Eight identical leaves form the motor-driven aperture of our microscope's lamp. Together they must close a round opening from 16 mm to about 2 mm. Design the leaf.

Each leaf pivots 18 mm from the optical axis. A second pin, in a slot of the drive ring, moves it. With the iris open, this pin lies 8 mm from the pivot, 80° round from the outward radial line, on the side towards which the leaf turns. Closing turns the leaf by 22.1°. Both pins have tails for 1.2 mm holes.

All eight leaves share a round room 48 mm across and only 1 mm high, each at its own level. The light way on both sides of them is 17 mm wide, and no light may pass outside the opening.

The filament of a 100 W halogen bulb is imaged on the leaves. If one leaf jams, it takes the ring's whole 0.06 Nm. The slot is slanted, and with the iris closed its push on the pin passes only 3.64 mm from the optical axis, so the load is up to 60 / 3.64 = 16.5 N. Yearly need: 800.

Eight leaves in 1 mm leave 0.12 mm for each, so the leaf is 0.1 mm thick: 7 x 0.12 + 0.1 = 0.94 mm. Hard spring steel strip stays flat at that thickness and bears the heat of the filament's image. The laser cuts the outline without a tool, and blackening cuts reflections.

The leaf is a crescent. Its inner edge has a radius of 8 mm and is centred on the axis when open, which gives a clean 16 mm circle. Turning by 22.1° about the pivot shifts that arc by 2 x 18 x sin 11.05° = 6.9 mm, and leaves a radius of 1.1 mm.

The outer edge has a radius of 16 mm. Closed, it still lies 16 - 6.9 = 9.1 mm from the axis, outside the 8.5 mm radius of the light way, so no light gets past.

The end with the two holes is rounded at 2.4 mm. It stays within 20.9 + 2.4 = 23.3 mm of the axis, inside the room's 24 mm. A jam loads a hole's edge with 16.5 / (1.2 x 0.1) = 138 MPa, which hard spring steel bears: it yields above 1000 MPa.

The part in OpenSCAD (millimetres):

```openscad
// Iris leaf.

$fn = 180;

LEAF_T = 0.1;
LEAF_R = [8, 16];
LEAF_SPAN = [15, 120];
LEAF_PIVOT_R = 18;
LEAF_ARM = 8;
LEAF_ARM_ANGLE = 80;
RIVET_D = 1.2;

function polar(radius, angle) = radius * [cos(angle), sin(angle)];

function unit(v) = v / norm(v);

// Points along an arc, without its end point
function arc(centre, radius, start, sweep) =
    let (n = ceil($fn * abs(sweep) / 360))
    [for (i = [0 : n - 1]) centre + polar(radius, start + sweep * i / n)];

// Fillet of the convex corner b, on a clockwise path from a to c
function fillet(a, b, c, radius) =
    let (
        u = unit(a - b),
        v = unit(c - b),
        half = acos(u * v) / 2,
        reach = radius / tan(half),
        centre = b + unit(u + v) * radius / sin(half),
        first = b + u * reach - centre
    )
    concat(
        arc(centre, radius, atan2(first[1], first[0]), 2 * half - 180),
        [b + v * reach]
    );

// It swings about its origin
module iris_leaf() {
    inner = LEAF_R[0];
    outer = LEAF_R[1];
    heel = LEAF_SPAN[0];
    tip = LEAF_SPAN[1];
    rim = 2.4;
    axis = [-LEAF_PIVOT_R, 0];

    function on_arm(x, y) =
        polar(x, LEAF_ARM_ANGLE) + polar(y, LEAF_ARM_ANGLE + 90);

    head = [for (x = [LEAF_ARM + rim, -rim]) on_arm(x, -rim)];
    shoulder = axis + polar(outer, 36);
    back = on_arm(-rim, rim);

    linear_extrude(LEAF_T)
        difference() {
            polygon(concat(
                arc(axis, inner, heel, tip - heel),
                // round tip, from the inner edge to the outer one
                arc(axis + polar((inner + outer) / 2, tip),
                    (outer - inner) / 2, tip + 180, -180),
                arc(axis, outer, tip, 36 - tip),
                [shoulder],
                fillet(shoulder, head[0], head[1], rim),
                fillet(head[0], head[1], back, rim),
                [back]
            ));
            for (p = [[0, 0], polar(LEAF_ARM, LEAF_ARM_ANGLE)])
                translate(p)
                    circle(d = RIVET_D);
        }
}

iris_leaf();
```
